- Holds a robot's 2 kg battery down and carries the control box above it.
- Datum: the centre of the battery's top face; x across, y forward, z up.
- Battery: 100 mm (x) by 180 mm (y) by 70 mm high. Foam strips, 2.8 mm thick when squeezed, lie on top at x ±40, 15 mm wide and 96 mm long.
- The main plug leaves the right side at y -67 and is 16 mm across. Small plugs on the rear face reach up to z -11.
- Frame: four M4 threaded posts at x ±62, y ±38, tops at z -66.3.
- Other electrics stand beside the battery from x ±71.5 outward. On the right a 10 mm socket stands out from them to x 67.5, at y -35 and z 16.7.
- Control box: flat underside, M3 screws at x ±30, y ±62, put in from above.
- Load: 60 N from the battery in any direction when the robot hits a threshold.
- Volume: 200 a year, inside a body that is only drip-proof.

The clamp is a folded cover over the battery. I use 1.5 mm 5052 sheet, laser-cut and bent, which needs no coating here and keeps the weight down.

- The top plate presses on the foam strips and serves as the control box's base. Four clinch nuts under it take the box's screws. They hang 1.5 mm into the 2.8 mm gap and lie beyond the strips' ends.
- A leg on each side, 96 mm wide, leaves 0.5 mm to the battery and stops it sideways. It ends at y -48, clear of the main plug.
- The legs turn out into feet on the four posts. The feet end at x ±67, short of the neighbouring electrics. On the way down the right foot passes the socket above it by 0.5 mm, so its plug must be out.
- Lips at front and rear stop the battery lengthwise. They reach 8.7 mm below its top, so the rear one stays above the small plugs.
- At 60 N straight up each of the four M4 screws has a share of 15 N. The legs pull 10.75 mm inboard of the screws, though, and lever the feet over the posts' outer edges, 3.5 mm beyond the screws, so each screw holds up to 15 N x 14.25 / 3.5 = 61 N. A sideways push at the battery's top is worse: the two legs share it, and each bends with about 30 N x 66 mm / 2 = 990 N mm. That is 28 MPa in its 96 x 1.5 mm section, and 5052-H32 yields at about 160 MPa. Levered over the posts' edges, 3.5 mm from the screws, it pulls each screw with about 140 N, still little for an M4. So stiffness and handling set the sheet's thickness, not strength.

The model, in CadQuery:

```python
"""Battery clamp, drawn where it sits in the robot: x to the right, y forward, z up from the ground.
The brief's datum, the centre of the battery's top face, lies at (0, 5, 135.3)."""

import cadquery as cq

FLOOR_Z = 61
SHEET = 1.5
BEND = 2 * SHEET  # outer radius of a bend, the inner one is SHEET
CLEAR = {2: 2.4, 3: 3.4, 4: 4.5, 5: 5.5}  # clearance holes
CLINCH = {3: (4.2, 6.3, 1.5), 4: (5.4, 7.9, 2)}  # self-clinching nuts: shank, body, height
STANDOFF_H = 8
CORNERS = {"front right": (1, 1), "front left": (-1, 1), "rear right": (1, -1), "rear left": (-1, -1)}
BATTERY, BATTERY_Y = (100, 180, 70), 5
PAD_GAP = 2.8
BATTERY_TOP = FLOOR_Z + SHEET + PAD_GAP + BATTERY[2]
STRAP_TOP, STRAP_LEG, STRAP_SCREW = BATTERY_TOP + PAD_GAP + SHEET, 48, (62, 38)
BOX_SCREW = (30, 62)

STRAP_SCREWS = [(sx * STRAP_SCREW[0], BATTERY_Y + sy * STRAP_SCREW[1]) for sx, sy in CORNERS.values()]
BOX_SCREWS = [(sx * BOX_SCREW[0], BATTERY_Y + sy * BOX_SCREW[1]) for sx, sy in CORNERS.values()]

x, foot = BATTERY[0] / 2 + SHEET + 0.5, FLOOR_Z + STANDOFF_H + SHEET
front = BATTERY_Y + BATTERY[1] / 2 + SHEET + 0.5
near, far = BATTERY_Y - STRAP_LEG, BATTERY_Y + STRAP_LEG
foot_end = STRAP_SCREW[0] + 5
lip_end = STRAP_TOP - 13

# top plate, up to where the bends start
top = (
    cq.Workplane("XY", origin=(0, BATTERY_Y, STRAP_TOP))
    .rect(2 * (x - BEND), 2 * (front - BATTERY_Y - BEND))
    .extrude(-SHEET)
)

# legs with their feet
legs = (
    cq.Workplane("XZ", origin=(0, far, 0))
    .moveTo(0, STRAP_TOP)
    .lineTo(x - BEND, STRAP_TOP)
    .tangentArcPoint((x, STRAP_TOP - BEND), relative=False)
    .lineTo(x, foot + SHEET)
    .tangentArcPoint((x + SHEET, foot), relative=False)
    .lineTo(foot_end, foot)
    .lineTo(foot_end, foot - SHEET)
    .lineTo(x + SHEET, foot - SHEET)
    .tangentArcPoint((x - SHEET, foot + SHEET), relative=False)
    .lineTo(x - SHEET, STRAP_TOP - BEND)
    .tangentArcPoint((x - BEND, STRAP_TOP - SHEET), relative=False)
    .lineTo(0, STRAP_TOP - SHEET)
    .close()
    .extrude(far - near)
    .edges("|Z").edges(">X").fillet(3)
    .mirror("YZ", union=True)
)

# front and rear lips
lips = (
    cq.Workplane("YZ", origin=(-40, 0, 0))
    .moveTo(BATTERY_Y, STRAP_TOP)
    .lineTo(front - BEND, STRAP_TOP)
    .tangentArcPoint((front, STRAP_TOP - BEND), relative=False)
    .lineTo(front, lip_end)
    .lineTo(front - SHEET, lip_end)
    .lineTo(front - SHEET, STRAP_TOP - BEND)
    .tangentArcPoint((front - BEND, STRAP_TOP - SHEET), relative=False)
    .lineTo(BATTERY_Y, STRAP_TOP - SHEET)
    .close()
    .extrude(80)
    .edges("|Y").edges("<Z").fillet(3)
    .mirror("XZ", (0, BATTERY_Y, 0), union=True)
)

clamp = top.union(legs).union(lips)
clamp = (
    clamp.copyWorkplane(cq.Workplane("XY", origin=(0, 0, foot)))
    .pushPoints(STRAP_SCREWS)
    .hole(CLEAR[4], SHEET)
)
clamp = (
    clamp.copyWorkplane(cq.Workplane("XY", origin=(0, 0, STRAP_TOP)))
    .pushPoints(BOX_SCREWS)
    .hole(CLINCH[3][0], SHEET)
)

result = clamp
```
